A glass lifter's tilt needs a fixed stop at both ends of its 90 degree travel. Your piece sits between a bracket's two steel cheeks, 88 mm apart, and is welded to them. Datum: the tilt pin's centre, "forward" toward the crane's bail.

Two cams turn with the arm, from 30 to 40 mm each side of the middle. Their core has a 24 mm radius and their fingers reach 32.5 mm. At 90 degrees of tilt, the first finger's face lies in the plane through the pin's centre and must meet your piece flat from below. The second finger will be cut to suit your top face.

A foot 60 mm wide swings through the middle; its underside slopes at 47 degrees, 25 mm from the pin's centre. Latch hooks sweep past at 65 mm radius. A pane gripped off centre loads the stop with 196 N·m. 150 a year.

One bar can serve both ends of the travel if one finger meets its underside and the other its top. I cut it from 15 mm S355 plate by laser, with its underside level with the pin's centre so that the first finger lands flat.

The two ears at the cheeks start 24.5 mm forward, just clear of the cams' core, so the first finger has 8 mm of contact. The second lands 15 mm above the pin's centre, where its 32.5 mm reach ends 28.8 mm forward, so it has only 4.3 mm. At its mean radius of 26.7 mm, the worse of the two, 196 N·m becomes 7.4 kN, or 3.7 kN an ear. On 4.3 by 9 mm that presses with about 95 MPa, which S355 bears easily. Each ear is 37.5 mm long at its cheek, which gives 6.5 MPa in shear and a good length of weld.

Between the ears the bar is notched to 62 mm wide, 1 mm clear of the foot on each side. A 10 mm strip, from 52 to 62 mm forward, stays to hold both ears at one height. Its front top edge is 63.8 mm from the pin, inside the hooks' sweep.

CAD program (build123d, mm):

```python
"""Stop bar."""

from build123d import *

WELD_PLAY = 0.3  # between the cheeks, so that the bar slips in for welding
BRACKET_GAP = 88
STOP_BAR_T, STOP_BAR_FROM, STOP_BAR_NOTCH, STOP_BAR_TO, STOP_BAR_PLAY = 15, 24.5, 52, 62, 1  # it spans both cheeks, notched for the foot
FOOT_W = 60
LIFT_R = 7


def near(sketch, *points):
    return [sketch.vertices().sort_by_distance(point)[0] for point in points]


half, notch = BRACKET_GAP / 2 - WELD_PLAY / 2, FOOT_W / 2 + STOP_BAR_PLAY
with BuildPart() as bar:
    with BuildSketch() as outline:
        Polygon((0, STOP_BAR_NOTCH), (notch, STOP_BAR_NOTCH), (notch, STOP_BAR_FROM), (half, STOP_BAR_FROM), (half, STOP_BAR_TO), (0, STOP_BAR_TO), align=None)
        fillet(near(outline, (notch, STOP_BAR_NOTCH)), LIFT_R / 2)
        mirror(about=Plane.YZ)
    extrude(amount=STOP_BAR_T, dir=(0, 0, 1))

result = bar.part
```
